A beginner's indoor quadcopter needs a cover over each propeller. It keeps palms and furniture off the blades, and the owner lifts it out by hand to change a propeller. Heights are from the seat's ledge and radii from the rotor axis, in mm.

- Seat: a round recess of 24.9 radius, 1.8 deep, with a flat 23.95 from the axis at 180°. The opening below it is 47 across.
- Four windows, 3.6 wide, in the recess wall at 30, 150, 210 and 330°, under a lip whose underside is 1.05 above the ledge.
- Propeller: 44 across, blade tops 0.3 below the ledge; the hub is 7 across and rises to 1.2 above it.
- 10 N pressed on the middle must not bring the cover onto the blades.
- All the rotor's air comes through it, so block little.
- 800,000 a year.

Air and stiffness pull against each other, so I make the bars narrow and deep: 1.0 mm wide, 1.6 mm deep. Six spokes and two rings cover about 13 % of the opening. The bars rise in a dome, which leaves about 3 mm between the inner bars and the blades. I expect about 2 mm of sag at 10 N, still to be tested. The hub ring is open, 8.8 mm across, so it passes around the hub.

It is moulded in ABS, stiff enough for the bars and springy enough for the rim. The rim is 1.1 mm wide with 0.15 mm of play in the recess, and copies the flat, so the clips always meet their windows.

Each clip is 3 mm wide and stands 0.55 mm out, which puts just under 0.4 mm behind the lip. The clips are ramped above and below, so a push seats the grille and a pull frees it, without a tool.

The model, in FreeCAD:

```python
"""Grille, on the rotor's axis. z = 0 is the floor under the craft's feet; the seat's ledge lies at z = 28.2."""

import math
import FreeCAD as App
import Part
from FreeCAD import Vector

BORE_R = 23.5
RING_TOP = 30.0
GROOVE_R = 24.9
SPOKES, BAR_W = 6, 1.0
BAR_H = 1.6
GRILLE_RINGS = (4.9, 15.3)
GRILLE_RISE = 2.7
REBATE_Z, REBATE_FLAT, RIM_W, RIM_PLAY = 28.2, 23.95, 1.1, 0.15  # the flat lies toward the body and clocks the grille
CLIP_ANGLES, CLIP_W, CLIP_OUT, CLIP_LAND = (30, 150, 210, 330), 3.0, 0.55, 0.1  # ramped both ways; the rim flexes, and each lets go at 5 N
CLIP_Z = REBATE_Z + CLIP_OUT


def dome_z(r):
    """Height of a grille's top at radius r."""
    return RING_TOP + GRILLE_RISE * (1 - (r / BORE_R) ** 2)


def rebate_outline(grow=0.0):
    """Plan of a grille's seat: round, with a flat toward the body."""
    r, flat = GROOVE_R + grow, REBATE_FLAT + grow
    y = math.sqrt(r ** 2 - flat ** 2)
    start, end = Vector(-flat, -y, REBATE_Z), Vector(-flat, y, REBATE_Z)
    arc = Part.Arc(start, Vector(r, 0, REBATE_Z), end).toShape()
    return Part.Face(Part.Wire([arc, Part.makeLine(end, start)]))


def make_grille():
    origin, axis = Vector(0, 0, 0), Vector(0, 0, 1)
    base = Vector(0, 0, REBATE_Z)
    reach = BORE_R + RIM_W / 2

    spoke = Part.makeBox(reach - GRILLE_RINGS[0], BAR_W, 10, Vector(GRILLE_RINGS[0], -BAR_W / 2, REBATE_Z))
    parts = [spoke.rotated(origin, axis, i * 360 / SPOKES) for i in range(SPOKES)]
    for r in GRILLE_RINGS:
        ring = Part.makeCylinder(r + BAR_W / 2, 10, base)
        parts.append(ring.cut(Part.makeCylinder(r - BAR_W / 2, 10, base)))
    bars = parts[0].multiFuse(parts[1:]).removeSplitter()
    bars = bars.common(rebate_outline(-RIM_PLAY - RIM_W / 2).extrude(Vector(0, 0, 10)))

    radii = (3, 14, reach + 0.2)
    top = [Vector(r, 0, dome_z(r)) for r in radii]
    under = [Vector(r, 0, dome_z(r) - BAR_H) for r in radii]
    profile = Part.Wire([
        Part.Arc(*top).toShape(),
        Part.makeLine(top[2], under[2]),
        Part.Arc(*under).toShape(),
        Part.makeLine(under[0], top[0]),
    ])
    bars = bars.common(Part.Face(profile).revolve(origin, axis, 360))

    height = Vector(0, 0, RING_TOP - REBATE_Z)
    rim = rebate_outline(-RIM_PLAY).extrude(height)
    rim = rim.cut(rebate_outline(-RIM_PLAY - RIM_W).extrude(height))

    root, crest, half = GROOVE_R - RIM_PLAY - CLIP_LAND / 2, GROOVE_R - RIM_PLAY + CLIP_OUT, CLIP_Z - REBATE_Z
    points = [
        (root, REBATE_Z),
        (crest, CLIP_Z - CLIP_LAND / 2),
        (crest, CLIP_Z + CLIP_LAND / 2),
        (root, CLIP_Z + half + CLIP_LAND),
        (root - RIM_W / 2, CLIP_Z),
        (root, REBATE_Z),
    ]
    outline = Part.makePolygon([Vector(x, -CLIP_W / 2, z) for x, z in points])
    clip = Part.Face(outline).extrude(Vector(0, CLIP_W, 0))
    clips = [clip.rotated(origin, axis, angle) for angle in CLIP_ANGLES]

    return rim.multiFuse([bars] + clips).removeSplitter()


result = make_grille()
Part.show(result)
```
